Two thin plastic half-shells, 1.3 mm thick, meet edge to edge at the nose of a helicopter's cover. The butt joint alone would split. This part reinforces it from inside, from the belly round the nose.

Positions are in the seam's plane, as distance ahead of the mast and height, in mm.

- Outer skin along the seam: (262, 217), (337, 221), (401, 228), (463, 250), (519, 277), (524, 306), (492, 366).
- The shells end at 262 ahead. A vent panel bonded inside begins at a height of about 355.
- Rubber grommets, 11 across, sit 24 to each side of the seam at 288 ahead.
- The skin also curves sideways, most sharply at the nose.
- The adhesive layer is 0.15 thick.
- The joint sees vibration, rain and handling of the cover by its nose.

Quantity: 30 a year.

A flat strip would not follow a skin that curves both ways, so the strap is made to the skin's own shape, offset inward by the 1.3 mm wall and 0.15 mm of adhesive. Sintered nylon, PA12, gives that shape without a tool, and its rough skin is left unfinished because it takes the adhesive well.

It turns the butt joint into a lap joint with 16 mm on each shell. The full width of 32 mm is set by the grommets, whose edges are 18.5 mm from the seam, so 2.5 mm remains. At 2 mm thick it is sturdier than the shells it joins.

It starts about 12 mm inside the belly's cut edge and runs some 330 mm round the nose to a height of 348 mm, just short of the vent panel. That gives about 5,300 mm² of bond on each half.

The part in FreeCAD (millimetres):

```python
"""Bow strap. The seam's plane is x = 0, Z is the height, and Y runs aft from the mast, so the brief's distances ahead are negative here."""

import math

import FreeCAD as App
import Part
from FreeCAD import Vector

CANOPY_WALL = 1.3
SEAM_STRAP, SEAM_STRAPS = (32, 2), {"Bow": (1.2, 6.75), "Brow": (9.47, 9.7), "Roof": (11.9, 14.6)}  # width and thickness; from and to which waterline
CANOPY_END = 285
CANOPY_LINES = [
    (212, -150, 14, 3.7, 0), (217, -262, 62, 3.7, 2), (221, -339, 105, 3.7, 4), (224, -401, 139, 3.2, 6),
    (250, -462, 153, 2.3, 8), (279, -531, 155, 1.7, 12), (298, -529, 156, 1.6, 14), (364, -494, 156, 2.0, 18),
    (440, -446, 153, 2.8, 20), (506, -376, 141, 3.4, 20), (553, -292, 121, 3.5, 16), (572, -200, 97, 3.3, 8),
    (584, -94, 70, 2.4, -4), (592, -82, 66, 2.3, -4), (614, -80, 64, 2.3, -4), (623, -67, 53, 2.3, -4),
    (625, -48, 34, 2.3, -4), (627, -28, 14, 2.3, 0)]
BOND_LINE = 0.15


def waterline(v):
    """The fair curve that the rows of CANOPY_LINES pull on, at row number v."""
    rows = CANOPY_LINES
    rows = [[2 * a - b for a, b in zip(rows[0], rows[1])], *rows, [2 * a - b for a, b in zip(rows[-1], rows[-2])]]
    k = max(0, min(int(v), len(rows) - 4))
    t = v - k
    pull = ((1 - t) ** 3, 3 * t ** 3 - 6 * t * t + 4, -3 * t ** 3 + 3 * t * t + 3 * t + 1, t ** 3)
    return [sum(p * row[i] for p, row in zip(pull, rows[k:k + 4])) / 6 for i in range(5)]


def skin_point(v, s, inset=0.0):
    """A point of waterline v; s runs from -1 (right, aft) through 0 (nose) to 1. inset: depth under the outer skin."""
    if inset:
        return skin_point(v, s) - skin_normal(v, s) * inset
    z, nose, half, full, taper = waterline(v)
    y = nose + (CANOPY_END - nose) * s * s
    x = half * math.sqrt(1 - max(y / nose, 0) ** full) - taper * (max(y, 0) / CANOPY_END) ** 2
    return Vector(math.copysign(x, s), y, z)


def skin_normal(v, s, step=0.001):
    normal = (skin_point(v, s + step) - skin_point(v, s - step)).cross(skin_point(v + step, s) - skin_point(v - step, s))
    normal.normalize()
    return normal


def pod(inset):
    """The solid inside the skin, lofted through its waterlines."""
    count, sections = 3 * (len(CANOPY_LINES) - 1), []
    for k in range(count + 1):
        points = [skin_point(k / 3, i / 14, inset) for i in range(-14, 15)]
        if k in (0, count):
            points = [Vector(p.x, p.y, points[14].z) for p in points]
        curve = Part.BSplineCurve()
        curve.interpolate(Points=points, Parameters=[float(i) for i in range(29)])
        sections.append(Part.Wire([curve.toShape(), Part.LineSegment(points[-1], points[0]).toShape()]))
    return Part.makeLoft(sections, True, False, False, 8)  # solid, not ruled, not closed, highest degree


name = "Bow"

(width, thickness), under = SEAM_STRAP, CANOPY_WALL + BOND_LINE
start, end = SEAM_STRAPS[name]
rows = [start + (end - start) * k / 8 for k in range(9)]
outside, inside = ([Vector(-width / 2, p.y, p.z) for p in (skin_point(v, 0, inset) for v in rows)] for inset in (-8, 12))
corners = outside + inside[::-1]
strap = Part.Face(Part.makePolygon(corners + corners[:1])).extrude(Vector(width, 0, 0))
strap = strap.common(pod(under))
strap = strap.cut(pod(under + thickness))

result = strap
Part.show(result)
```
